- Spreads the screw load on the base of a thin steel cup inside a gearbox, and centres that cup on the output flange.
- Datum: the plate's face on the cup's base, z toward the output.
- Cup: base 3 thick, 40 across, bore 20; outside 40 mm it is a thin diaphragm that must flex.
- Output flange: bore 20 H7, starting at z = 3. Four pins stand 2.5 mm out of it toward the cup, and cup and flange must be centred before the pins enter.
- Eight M6 screws on a 30 mm circle, heads 10 across and 6 high, each pulling about 12.5 kN.
- Behind: the input hub turns at z = -12.9.
- Greased surroundings, no motion against the cup.
- Yearly need: 5,000.

Eight screws press with about 100 kN on a base only 3 mm thick. A plate 3.5 mm thick and 40 across takes the heads and spreads that force to about 200 MPa on the cup. Under each head the pressure is about 280 MPa, which C45 bears without hardening. With the heads on, 3.4 mm remains to the turning hub.

The edge toward the cup has a 1 mm radius, so the plate lets go of the base before the diaphragm begins.

A 19.98 mm spigot, 7 mm long, goes through the cup and 4 mm into the flange's bore. The pins stand out 2.5 mm, so the spigot is in the bore before they touch the cup. The passage through it is 15 mm.

Everything except the screw holes is round, so the plate is turned from bar, parted off, faced and drilled.

The model, in build123d:

```python
"""Clamp plate. Spreads the cup screws' load; its spigot centres the cup on the output flange. Origin: the face on the cup."""

import math
from build123d import *

EDGE = 0.3  # edge break
PILOT_PLAY = 0.02  # on the diameter, off the spigot
CLEARANCE = {3: 3.4, 5: 5.5, 6: 6.6}
OUTPUT_BORE = 20
CUP_CIRCLE, CUP_SCREWS, CUP_M = 30, 8, 6
BOSS_D = 40
CLAMP_T, CLAMP_EDGE_R = 3.5, 1
CLAMP_SPIGOT_H = 7  # is in the flange's bore before the pins reach the cup
PASSAGE_D = 15


def broken(corners):
    """Corners (r, z), with ("C", chamfer) or ("R", radius) as a third item, as points (r, z, radius of the arc that ends there; + turns left)."""
    points = []
    for k, (r, z, *finish) in enumerate(corners):
        if not finish:
            points.append((r, z, 0))
            continue
        (kind, size), here = finish[0], Vector(r, z)
        back, on = ((Vector(corners[n % len(corners)][:2]) - here).normalized() for n in (k - 1, k + 1))
        leg = size if kind == "C" else size / math.tan(math.acos(back.dot(on)) / 2)
        start, end = here + back * leg, here + on * leg
        points += [(start.X, start.Y, 0), (end.X, end.Y, 0 if kind == "C" else math.copysign(size, on.cross(back).Z))]
    return points


def half_section(corners):
    """The sketch of a turned piece, in the XZ plane."""
    points = broken(corners)
    with BuildSketch() as sketch:
        with BuildLine():
            for start, (r, z, radius) in zip(points[-1:] + points, points):
                if radius:
                    RadiusArc(start[:2], (r, z), -radius)
                else:
                    Line(start[:2], (r, z))
        make_face()
    return Plane.XZ * sketch.sketch


def cup_screw_holes():
    return PolarLocations(CUP_CIRCLE / 2, CUP_SCREWS)


def clamp_plate_section():
    return [
        (PASSAGE_D / 2, -CLAMP_T, ("C", EDGE)),
        (BOSS_D / 2, -CLAMP_T),
        (BOSS_D / 2, 0, ("R", CLAMP_EDGE_R)),
        ((OUTPUT_BORE - PILOT_PLAY) / 2, 0),
        ((OUTPUT_BORE - PILOT_PLAY) / 2, CLAMP_SPIGOT_H, ("C", EDGE)),
        (PASSAGE_D / 2, CLAMP_SPIGOT_H, ("C", EDGE)),
    ]


with BuildPart() as plate:
    revolve(half_section(clamp_plate_section()), Axis.Z)
    with cup_screw_holes():
        Hole(CLEARANCE[CUP_M] / 2)

result = plate.part
```
